This piece joins the top hook of a 600 kg hanging scale to the M12 × 1.75 stud that carries everything below. Heights count from its lower face, which sits on a collar 35 mm across.

- The stud enters 15 mm on the centre line.
- The hook is 10 mm plate with an eye of 11 mm radius. It swings on a pin 9.97 mm in diameter and 29.8 mm long, 39 mm up.
- The hook's heel must land on a flat 20 mm below the pin.
- Stay within 10 mm above the pin, where the ring passes.
- DIN 472 10 × 1 circlips keep the pin in.

The pull is 5,886 N, with no set at 7,360 N and no parting at 19,620 N. The room is wet. Quantity: 1,500 a year.

A fork turned from 35 mm stainless 304 bar matches the collar and needs no coating. It is 48 mm long, which leaves 9 mm beyond the pin. The slot is 11 mm wide, giving 1 mm of play for the plate's tolerance. It is 29 mm deep, so its floor lies 20 mm below the pin and stops the heel.

Below the slot, 19 mm of height remains. The M12 thread runs 18 mm deep for the stud's 15. Its core hole opens into the slot and gives chips a way out.

The cross hole is reamed to 10 mm through both cheeks in one set-up, so the pin slides in by hand. Each cheek bears on 9.4 mm of pin: 2,943 / (9.4 × 10) = 31 MPa. Grooves 10.4 mm across, starting 15 mm from the centre, hold the circlips 0.1 mm off the pin's ends.

The model, in FreeCAD:

```python
"""Upper coupling."""

import FreeCAD as App
import Part
from FreeCAD import Vector

COUPLING_D, COUPLING_L, COUPLING_CHAMFER = 35, 48, 0.5
SLOT_L, SLOT_PLAY = 29, 1  # the play takes the tolerance of hot-rolled plate
PIN_D = 10
PIN_FROM_END = 9
CIRCLIP_D, CIRCLIP_GROOVE_W, CIRCLIP_AT = 10.4, 1.1, 15  # groove for DIN 472 10 x 1, from the axis
STUD_D = 12
STUD_CORE = 10.2
TAP_DEPTH = 18
UPPER_T = 10
PIN_AT = COUPLING_L - PIN_FROM_END


def coupling(plate):
    """A fork with a reamed cross hole, grooved at both ends for the circlips."""
    fork = Part.makeCylinder(COUPLING_D / 2, COUPLING_L)
    rims = [e for e in fork.Edges if isinstance(e.Curve, Part.Circle)]
    fork = fork.makeChamfer(COUPLING_CHAMFER, rims)
    slot_w = plate + SLOT_PLAY
    slot = Part.makeBox(
        2 * COUPLING_D, slot_w, SLOT_L, Vector(-COUPLING_D, -slot_w / 2, COUPLING_L - SLOT_L)
    )
    pin_hole = Part.makeCylinder(
        PIN_D / 2, 2 * COUPLING_D, Vector(0, -COUPLING_D, PIN_AT), Vector(0, 1, 0)
    )
    fork = fork.cut(slot).cut(pin_hole)
    for side in (-1, 1):
        groove = Part.makeCylinder(
            CIRCLIP_D / 2,
            CIRCLIP_GROOVE_W,
            Vector(0, side * CIRCLIP_AT, PIN_AT),
            Vector(0, side, 0),
        )
        fork = fork.cut(groove)
    return fork


stud_core = Part.makeCylinder(STUD_CORE / 2, COUPLING_L)
stud_thread = Part.makeCylinder(STUD_D / 2, TAP_DEPTH)

result = coupling(UPPER_T).cut(stud_core).cut(stud_thread).removeSplitter()
Part.show(result)
```
